Three spray guns cross a water bath on a travelling bridge. Design the beam that holds them; 20 a year.

Take y along the beam from its middle, positive to the back, and depth down from its top face.
- Two legs close the ends, with inner faces at y = ±614. Each leg's head is 124 mm wide.
- The guns point down at y = -330, 0 and 330 and need openings 26 mm wide. Each has two screws 44 mm apart along the beam.
- Each gun's saddle is held on the side facing the bath by M5 screws 48 mm to each side of the gun, 22 deep.
- An air valve sits on top, with M5 screws at y = 498 and 542.
- A cable chain 25 wide and 35 high passes straight through in the direction of travel, centred at y = 551, with its top 35 deep.

Guns, valve and hoses weigh under 4 kg. The beam is moved at 300 mm/s, in solvent mist. Keep it light.

I fold the beam from one 2 mm sheet of 304, which stands solvent and water. It is an upside-down channel, 110 wide and 1,228 long, so it fits between the legs. The side towards the bath is 150 deep for stiffness. The other is a 30 mm lip, which passes 5 mm above the chain.

The load is small, so nearly half of the deep side can go. Triangular and trapezoidal windows leave a lattice with a 52 mm band on top and a 15 mm band below, and save about 1.3 kg of 5.5. The upper band has room for the saddle screws. At the back end the window starts at 30 instead of 52, to let the chain through.

Slots of 70 x 26 mm in the top pass each gun's nozzle and its two screws. The laser cuts everything in the flat, before folding.

The part in build123d (millimetres):

```python
"""Bridge truss, drawn upside down: x is the brief's y, z is the depth from the top face, and the side at +y faces the bath."""

from build123d import *

SIDES = (-1, 1)
Y = Vector(0, 1, 0)
Z = Vector(0, 0, 1)
CUT = Mode.SUBTRACT
CLEAR = {3: 3.4, 4: 4.5, 5: 5.5, 6: 6.6, 8: 9, 10: 11}
LEG_Y = 616
TRUSS_W = 110
TRUSS_H = 150
TRUSS_LIP = 30
BAY = 390
GUN_Y, GUN_PITCH, VALVE_Y = (-330, 0, 330), 44, 520
SADDLE_PITCH = 96
BAND_MIDDLE = 22
BAND_HOLE = 16


def outline(points, plane=Plane.XY):
    """A closed sketch through points (x, y) or (x, y, corner radius)."""
    with BuildSketch(plane) as sketch:
        with BuildLine():
            Polyline(*[p[:2] for p in points], close=True)
        make_face()
        for x, y, radius in [p for p in points if len(p) == 3]:
            fillet(sketch.vertices().sort_by_distance((x, y, 0))[0], radius)
    return sketch.sketch


def bosses(d, points, way, length, mode=Mode.ADD):
    with Locations(*[Plane(p, z_dir=way) for p in points]):
        Cylinder(d / 2, length, align=(Align.CENTER, Align.CENTER, Align.MIN), mode=mode)


def drilled(d, points, way, depth):
    bosses(d, points, way, depth, CUT)


def channel(width, left, right, t, plane):
    """Section of a sheet folded to a U, outside sizes."""
    w = width / 2
    return outline([(-w, left), (-w, 0, 2 * t), (w, 0, 2 * t), (w, right), (w - t, right), (w - t, t, t), (t - w, t, t), (t - w, left)], plane)


with BuildPart() as piece:
    extrude(channel(TRUSS_W, TRUSS_LIP, TRUSS_H, 2, Plane.YZ), LEG_Y - 2, both=True)
    upper, lower, end = 52, TRUSS_H - 15, LEG_Y - 34
    with BuildSketch(Plane.XZ.offset(-TRUSS_W / 2)):
        with Locations(*[(k * BAY, 0) for k in (-1, 0, 1)]):
            add(outline([(-112, upper, 3), (112, upper, 3), (0, lower - 6, 10)]))
        with Locations(*[(a * BAY / 2, 0) for a in SIDES]):
            add(outline([(-52, upper, 5), (52, upper, 5), (173, lower, 3), (-173, lower, 3)]))
        add(outline([(BAY + 143, TRUSS_LIP, 5), (end, TRUSS_LIP, 5), (end, lower, 5), (BAY + 22, lower, 3)]))  # the cable chain passes here
        add(outline([(-end, upper, 5), (-BAY - 143, upper, 5), (-BAY - 22, lower, 3), (-end, lower, 5)]))
    extrude(amount=2, dir=-Y, mode=CUT)
    with BuildSketch():
        with Locations(*[(x, 0) for x in GUN_Y]):
            SlotCenterToCenter(GUN_PITCH, 26)
    extrude(amount=2, mode=CUT)
    drilled(CLEAR[5], [(VALVE_Y + a * GUN_PITCH / 2, 0, 0) for a in SIDES], Z, 2)
    drilled(CLEAR[5], [(x + a * SADDLE_PITCH / 2, TRUSS_W / 2, BAND_MIDDLE) for x in GUN_Y for a in SIDES], -Y, 2)
    drilled(BAND_HOLE, [(x / 2, TRUSS_W / 2, BAND_MIDDLE) for x in GUN_Y if x], -Y, 2)

result = piece.part
```
